A valve with a CF40 flange, 70 mm across with six M6 bolts on 58.7 mm, must be clamped to a vacuum tube at any angle, and this part does the clamping. From its front face, which meets the valve's flange, the standard allows 12.7 mm of thickness; within it sits a welded-on sealing insert, 48.2 mm outside, with its front rim 1.8 mm and its flat back 7.5 mm behind the face, and that back spans 42.3 to 47.9 mm diameter. The part must slide and turn by hand on the 42 mm tube, push the insert forward with 46 kN of the bolts' 60 kN, and centre a copper gasket 48.15 mm across in a 48.3 mm recess. It sees air only, is baked at 300 °C with the stainless 304 parts around it, and must let helium in to the gasket when closed. We need 300 a year.

Any angle means that the part must turn around the insert, so it is a plain ring with a pocket. The pocket is 48.3 mm wide and 7.5 mm deep. Its floor pushes the insert, and the front 1.8 mm of its wall stands proud and centres the gasket.

Behind the pocket a lip of 5.2 mm remains. The 46 kN shears it over π × 48.3 × 5.2 = 789 mm², or 58 MPa. The bore is 42.2 mm, only 0.2 mm over the tube, with its inner edge broken by 0.1 mm. That keeps 390 mm² of seat at 118 MPa. Hot, the margin is small, so I ask for bar of 170 HB or more.

Stainless 304 expands with its neighbours in the bake. The ring is turned from bar, with the pocket's depth cut from the front face in the same chucking, then drilled with six 6.7 mm holes. Two slots, 1.5 mm wide and 1 mm deep, are milled midway between holes to lead helium inward.

The model, in CadQuery:

```python
"""Bolt ring."""

import cadquery as cq


class CF40:
    d = 70
    thick = 12.7
    holes = 6
    hole = 6.7
    circle = 58.7
    wall = 48.3
    rim_chamfer = 0.5
    hole_chamfer = 0.2


RIM_GROOVE = 1  # half round, at mid-thickness
SLOT_WIDTH, SLOT_DEPTH = 1.5, 1  # leak-test slots
EDGE = 0.3  # broken edges
FINE_EDGE = 0.2  # broken edges beside the gasket
SEAT_EDGE = 0.1  # small, to keep the seat between ring and insert wide
TUBE_D = 42  # turned true from end to end, so that the ring's bore can be close
POCKET_DEPTH = 7.5  # leaves the ring's lip about as strong as the insert
RING_BORE = TUBE_D + 0.2  # the seat reaches in behind the gasket's bite


def slot_angle(cf):
    """The leak slots lie midway between two bolt holes."""
    return 90 if cf.holes % 4 else 180 / cf.holes


def circles(part, d):
    """The round edges of diameter d, from back to front."""
    round_edges = part.edges("%CIRCLE")
    return round_edges.filter(lambda e: abs(2 * e.radius() - d) < 0.01).sort(lambda e: e.Center().z)


def bolt_disc(cf):
    """A flange with rim groove, bolt holes and leak slots; its face lies at z = 0."""
    disc = cq.Workplane("XY").circle(cf.d / 2).extrude(-cf.thick)
    disc = circles(disc, cf.d).chamfer(cf.rim_chamfer)
    disc = disc.cut(cq.Workplane(obj=cq.Solid.makeTorus(
        cf.d / 2, RIM_GROOVE / 2, cq.Vector(0, 0, -cf.thick / 2), cq.Vector(0, 0, 1))))
    disc = disc.cut(
        cq.Workplane("XY")
        .polarArray(cf.circle / 2, 0, 360, cf.holes)
        .circle(cf.hole / 2)
        .extrude(-cf.thick)
    )
    disc = circles(disc, cf.hole).chamfer(cf.hole_chamfer)
    slots = (
        cq.Workplane("XY")
        .transformed(rotate=(0, 0, slot_angle(cf)))
        .rect(cf.d + SLOT_WIDTH, SLOT_WIDTH)
        .extrude(-SLOT_DEPTH)
    )
    core = cq.Workplane("XY").circle(cf.wall / 2 - SLOT_WIDTH / 2).extrude(-SLOT_DEPTH)
    return disc.cut(slots.cut(core))  # the slots reach just inside the pocket's wall, so they open into it


# The pocket's floor presses the insert; its wall is the CF40 gasket recess
ring = (
    bolt_disc(CF40)
    .copyWorkplane(cq.Workplane("XY"))
    .cboreHole(RING_BORE, CF40.wall, POCKET_DEPTH)
)
ring = circles(ring, RING_BORE)[0].chamfer(EDGE)
ring = circles(ring, RING_BORE)[-1].chamfer(SEAT_EDGE)
ring = circles(ring, CF40.wall).filter(lambda e: e.Center().z > -SLOT_DEPTH / 2).chamfer(FINE_EDGE)

result = ring
```
